A slider travels along a polished 12 mm stainless tube at up to 400 mm/s and needs a guide at each end, 20,000 a year in all. The guide drops into a round seat, 14 mm across and 3.2 mm deep, which a flat steel ring then closes. Steel pole rings of 12.5 mm bore sit beside it and can shift 0.05 mm sideways; they must stay at least 0.1 mm off the tube. The side load is about 4 N, grease is thin, and the temperature runs from -10 to 60 °C.

The pole rings start 0.25 mm from the tube. Taking off 0.05 mm for their shift and 0.1 mm for the gap that must remain leaves 0.1 mm for the guide. Its bore is therefore 12.2 mm.

Acetal runs well on polished steel with little grease, and the load is small. Moulding gives the ring its slit at no extra step.

The outside matches the seat at 14 mm. A 1 mm slit lets the ring close slightly and take the seat's size, so that a small moulding error doesn't change the running fit. It also gives way when the plastic swells with heat.

The length is 3 mm in a 3.2 mm seat, so the steel ring never squeezes it. Both inner edges have 0.2 mm lead-ins, which help the ring onto the tube and over its grease. One outer edge is chamfered too, to enter the bottom of the seat.

The part in OpenSCAD (millimetres):

```openscad
// Slider wear ring.

$fn = 96;

TUBE_D = 12;
FINE_EDGE = 0.2;  // on narrow lands and thin rings
RUNNING = 0.2;  // play of a moulded wear ring on the tube
WEAR_SLIT = 1;
GUIDE_D = 14;
GUIDE_W = 3;
eps = 0.01;

// A ring's section, chamfered on both inner edges and the upper outer edge.
module ring_section(outside, inside, width, edge) {
    ro = outside / 2;
    ri = inside / 2;
    polygon([
        [ri + edge, 0],
        [ro, 0],
        [ro, width - edge],
        [ro - edge, width],
        [ri + edge, width],
        [ri, width - edge],
        [ri, edge]
    ]);
}

difference() {
    rotate_extrude()
        ring_section(GUIDE_D, TUBE_D + RUNNING, GUIDE_W, FINE_EDGE);

    // the slit lets it take the size of its seat
    translate([-GUIDE_D * 3 / 4, -WEAR_SLIT / 2, -eps])
        cube([GUIDE_D / 2, WEAR_SLIT, GUIDE_W + 2 * eps]);
}
```
